Where a treadmill's belt runs in under a sheet-clad tower, the cladding's lower edge needs a backing that a stumbling patient can't push in.

- Spans between two welded steel stubs whose inner faces are 566 mm apart. The stubs are 30 mm square, centred 174 mm above the floor.
- A steel strip 6 mm thick and 44 mm high lies against its front, centred at the same height, and is welded to it.
- Two M4 screws come through the strip from the front, 60 mm either side of the middle. Their tips end at the strip's rear face, give or take the tolerances.
- The moving belt's surface is 148 mm above the floor, directly below.
- Load: 1,350 N pushing back at mid-span.
- The frame is powder-coated after welding.
- 30 a year.

A length of 30 x 30 x 3 square tube in S235 does this. It matches the stubs, so its square-cut ends are welded flush to them, and it needs only a saw and a drill.

With 1,350 N at the middle of 566 mm, the moment is 1,350 x 0.566 / 4 = 191 N m. The tube's 2,450 mm³ see 78 MPa, well under the 235 MPa yield, and it bends about 0.7 mm. Its underside is at 159 mm, 11 mm above the belt.

Two 8 mm holes go through the front wall only, 60 mm either side of the middle. They give the tips of the M4 screws room if a screw comes a little long. They also vent the tube, which would otherwise be sealed by the welds at its ends.

CAD program (FreeCAD, mm):

```python
"""Sill tube. The origin is the tube's centre, 174 mm above the floor; +Y points back, into the tower."""

import FreeCAD as App
import Part
from FreeCAD import Vector

Y = Vector(0, 1, 0)
STUB = (30, 30, 3)
COLUMN_X = 298
CENTRE_SCREWS_X = (-60, 60)


def rounded_bar(width, height, length, radius):
    """A bar along X, centred on the origin, with its long edges rounded."""
    bar = Part.makeBox(length, width, height, Vector(-length / 2, -width / 2, -height / 2))
    return bar.makeFillet(radius, [e for e in bar.Edges if e.BoundBox.XLength > length / 2])


def box_tube(section, length):
    width, height, wall = section
    outside = rounded_bar(width, height, length, 1.5 * wall)
    inside = rounded_bar(width - 2 * wall, height - 2 * wall, length, 0.5 * wall)
    return outside.cut(inside)


half = COLUMN_X - STUB[0] / 2
sill = box_tube(STUB, 2 * half)
for x in CENTRE_SCREWS_X:
    sill = sill.cut(Part.makeCylinder(8 / 2, 4, Vector(x, -STUB[0] / 2, 0), Y))  # vents, and room for the screws' tips

result = sill
Part.show(result)
```
